- Lower housing of an earthed mains heater; carries controls, wiring and a cover. 4,000 a year.
- Datum: vertical axis and bench, mm; angles anticlockwise from the front, seen from above; x right, y rearward.
- Floor underside at z 10.5. Three feet (M3) at radius 115, at 60°, 180° and 300°.
- Cover: skirt bore Ø258 from z 69 up, rests on the rim at z 77.5; M3 screws at z 72.5, at the feet's angles. Load 50 N.
- At z 42.5: M10 lamps at ±22.5°; M8 potentiometer at 0°, with a Ø2.8 peg 9.5 below; M10 cut-out at 232°.
- Rear inlet: flat flange 44 × 34 centred at z 39, body 27 × 31, M3 screws 36 apart.
- M3 floor fixings: board, 68 × 98 (x × y) about (60, 0); others at (−52, 22), (−28, 55), (−28, −50), (−84, 14).
- A Ø10 drain tube passes the floor on the axis.
- Protective earth: a separate M4 stud, welded without a hole to the floor's upper face at (−40, 80); bare metal there.

The base has to hold a dozen fittings in exact places and close the underside against splashes. I draw it from 1 mm DC01 steel. The blank is about √(257² + 4 × 257 × 67) = 367 mm across, 1.43 times the pan, so one draw is enough.

The outside is Ø257, which leaves 0.5 mm all round inside the skirt. The floor runs into the wall with a 6 mm radius.

The inlet needs a flat seat, so the rear wall is set in to 126 mm from the axis. That gives a flat 50 mm wide for the 44 mm flange. Above it the wall slopes back out and is round again at z 65, below the skirt.

All holes are pierced after drawing, so they stay round and in place. Except at the inlet, the M3 fixings get Ø4.2 holes for self-clinching nuts and standoffs, because 1 mm sheet is too thin to tap. The drain's hole is Ø14, 2 mm clear of the tube. There are no vents. Powder coat, masked at the earth contacts, finishes it.

CAD program (build123d, mm):

```python
"""Base."""

from build123d import *

SHEET = 1.0
BASE_R, BASE_Z, BASE_ROUND, RIM_Z = 128.5, 10.5, 6, 77.5
THIRDS = (-60, 60, 180)  # screws and feet
SCREW_Z = 72.5
FOOT_R = 115
FLAT_Y, FLAT_TOP, FLAT_RAMP = 126, 60, 6  # seat of the inlet
CLEAR = 3.4
CLINCH_HOLE = 4.2
PANEL_Z, LAMP_ANGLE = 42.5, 22.5
LAMP_THREAD = 10
BUSH_D = 8
PEG_AT = 9.5
DRAIN_HOLE = 14
INLET_Z = 39
INLET_CUT = (27.4, 31.4)
INLET_PITCH = 36
CUTOUT_ANGLE = 232
BLOCK_XY = (-52, 22)
CLIPS = [(-28, 55, 0), (-28, -50, 0), (-84, 14, 90)]
BOARD_X = 60
STANDOFF_L = 8
BOARD_HOLES = [(x * 49, y * 34) for x in (-1, 1) for y in (-1, 1)]
FLOOR_Z = BASE_Z + SHEET
UP = (Align.CENTER, Align.CENTER, Align.MIN)
CUT = Mode.SUBTRACT
FLIP = Rot(180, 0, 0)


def on_wall(angle, r, z):
    """A place on the round wall: its z points outward, its y up."""
    return Rot(0, 0, angle) * Pos(0, -r, z) * Rot(90, 0, 0)


def round_corners(sketch, *corners):
    """Rounds the sketch's corner nearest to each (x, y, radius)."""
    for x, y, radius in corners:
        fillet(sketch.vertices().sort_by_distance((x, y, 0))[0], radius)


INLET_AT = on_wall(180, FLAT_Y, INLET_Z)
FEET_AT = [Rot(0, 0, a) * Pos(0, -FOOT_R, BASE_Z) for a in THIRDS]
BOARD_AT = Pos(BOARD_X, 0, BASE_Z + STANDOFF_L) * Rot(0, 0, 90)
STANDOFFS_AT = [BOARD_AT * Pos(*at, -STANDOFF_L) for at in BOARD_HOLES]
TERMINALS_AT = Pos(*BLOCK_XY, FLOOR_Z) * Rot(0, 0, 90)
CLIPS_AT = [Pos(x, y, FLOOR_Z) * Rot(0, 0, a) for x, y, a in CLIPS]
FLOOR_NUTS_AT = [place * Pos(0, 0, -SHEET) * FLIP for place in (TERMINALS_AT, *CLIPS_AT)]
BASE_HOLES = [
    *((on_wall(a, BASE_R, SCREW_Z), CLINCH_HOLE) for a in THIRDS),
    *((on_wall(a, BASE_R, PANEL_Z), LAMP_THREAD + 0.4) for a in (-LAMP_ANGLE, LAMP_ANGLE, CUTOUT_ANGLE)),
    (on_wall(0, BASE_R, PANEL_Z), BUSH_D + 0.4),
    (on_wall(0, BASE_R, PANEL_Z - PEG_AT), CLEAR),
    *((INLET_AT * Pos(x * INLET_PITCH / 2, 0), CLEAR) for x in (-1, 1)),
    *((place, CLINCH_HOLE) for place in (*FEET_AT, *STANDOFFS_AT, *FLOOR_NUTS_AT)),
    (Pos(0, 0, BASE_Z), DRAIN_HOLE),
]


def base_form(inset=0.0):
    """All that lies within the base's outer face, or this far inside it."""
    top, low, flat = RIM_Z + 20, BASE_Z + inset, FLAT_Y - inset
    with BuildPart() as form:
        with Locations((0, 0, low)):
            Cylinder(BASE_R - inset, top - low, align=UP)
        fillet(form.edges().group_by(Axis.Z)[0], BASE_ROUND - inset)
        with BuildSketch(Plane.YZ) as side:
            Polygon((-200, low - 1), (flat, low - 1), (flat, FLAT_TOP), (flat + FLAT_RAMP, FLAT_TOP + 2 * FLAT_RAMP),
                    (flat + FLAT_RAMP, top), (-200, top), align=None)
            round_corners(side, (flat, low - 1, BASE_ROUND - inset), (flat, FLAT_TOP, 4 + inset))
        extrude(amount=200, both=True, mode=Mode.INTERSECT)
    return form.part


with BuildPart() as base:
    add(base_form())
    add(base_form(SHEET), mode=CUT)
    split(bisect_by=Plane.XY.offset(RIM_Z), keep=Keep.BOTTOM)
    for d in {d for _, d in BASE_HOLES}:
        with Locations(*(place for place, size in BASE_HOLES if size == d)):
            Cylinder(d / 2, 4, mode=CUT)
    with Locations(INLET_AT):
        Box(*INLET_CUT, 4, mode=CUT)

result = base.part
```
